The hip unit of a gait trainer is a box with two upright aluminium sides, each 19 mm thick. This part closes its front and carries the patient's back rest.

Datum: the box's centre line, at hip height.
- The sides' outer faces are 154 mm out. They run from 120 mm below to 150 mm above.
- M6 threads in their front edges: 144.5 mm out, at −100, +20 and +90 mm.
- The back rest's post, 60 mm wide, stands against the front. Two M8 screws hold it from inside the box, 18 mm to each side at +55 mm.
- Two 16 mm rods slide through on the centre line, at +30 and +86 mm. Washers of 25 mm on their inner ends must stop against this part.
- The patient leans back with up to 500 N, centred at +80 mm; the post rises to +450 mm.
- 100 a year; wiped with disinfectant.

The lean of 500 N bends the part between the two sides, 289 mm apart. A flat plate of 6.35 mm 6061 is enough: through the two rod holes its section is 236 mm wide, and 500 × 289 / 4 / 1,586 gives 23 MPa. It is laser-cut in one pass with all its holes and anodised, so it can be wiped.

The plate covers the box's whole front, 308 × 270 mm. Screwed to both sides at three heights, it also keeps the box from racking.

The rod holes are 17 mm. That leaves 0.5 mm round each rod, which is guided elsewhere, and 4 mm of plate under the rim of its washer, so the plate is also the end stop. The screw holes are 6.6 and 9 mm, ordinary clearance for M6 and M8. A lean high on the post twists the plate more; this is to be tested.

The model, in build123d:

```python
"""Pelvis front."""

from math import acos, sin, tan
from build123d import *

def grid(us, vs):
    return [(u, v) for u in us for v in vs]


PLATE6 = 6.35
PLATE19 = 19.05
CLEAR = {3: 3.4, 4: 4.5, 5: 5.5, 6: 6.6, 8: 9, 10: 11, 12: 13.5, 16: 17.5}
PELVIS_HALF = 154
PELVIS_Z = (-120, 150)
SIDE_X = PELVIS_HALF - PLATE19 / 2
LID_SCREWS, FRONT_SCREWS, REAR_SCREWS = (grid((-SIDE_X, SIDE_X), row) for row in ((328, 385, 432), (-100, 20, 90), (-90, 60)))
BACK_RODS = grid([0], (30, 86))
BACK_SCREWS = grid((-18, 18), [55])


def outline(*corners):
    """A sketch through corners (u, v) or (u, v, radius)."""
    points, runs = [Vector(c[0], c[1]) for c in corners], []
    for k, corner in enumerate(corners):
        here = points[k]
        if len(corner) < 3 or not corner[2]:
            runs.append([here])
            continue
        back, on = (points[k - 1] - here).normalized(), (points[(k + 1) % len(points)] - here).normalized()
        half = acos(back.dot(on)) / 2
        leg = corner[2] / tan(half)
        runs.append([here + back * leg, here + (back + on).normalized() * corner[2] * (1 / sin(half) - 1), here + on * leg])
    edges = []
    for run, following in zip(runs, runs[1:] + runs[:1]):
        if len(run) == 3:
            edges.append(Edge.make_three_point_arc(*run))
        if (run[-1] - following[0]).length > 1e-5:
            edges.append(Edge.make_line(run[-1], following[0]))
    return Face(Wire(edges))


def rect(u0, u1, v0, v1, r=0):
    return outline((u0, v0, r), (u1, v0, r), (u1, v1, r), (u0, v1, r))


def disc(d, centre=(0, 0)):
    return Face(Wire.make_circle(d / 2, Plane((*centre, 0))))


def laid(axis, sketch, level):
    """The sketch across an axis: u and v are the two other axes in the order x, y, z."""
    return {"x": Plane.YZ.offset(level), "y": Plane.XZ.offset(-level), "z": Plane.XY.offset(level)}[axis].location * sketch


def pad(axis, sketch, start, end, mode=Mode.ADD):
    sketches = sketch if isinstance(sketch, list) else [sketch]
    extrude([laid(axis, s, start) for s in sketches], end - start, dir=[float(axis == a) for a in "xyz"], mode=mode)


def pocket(axis, sketch, start, end):
    pad(axis, sketch, start, end, Mode.SUBTRACT)


def holes(axis, spots, d, start, end):
    pocket(axis, [disc(d, spot) for spot in spots], start, end)


with BuildPart() as piece:
    pad("y", rect(-PELVIS_HALF, PELVIS_HALF, *PELVIS_Z, 3), -PLATE6, 0)
    holes("y", FRONT_SCREWS, CLEAR[6], -PLATE6, 0)
    holes("y", BACK_SCREWS, CLEAR[8], -PLATE6, 0)
    holes("y", BACK_RODS, 17, -PLATE6, 0)

result = piece.part
```
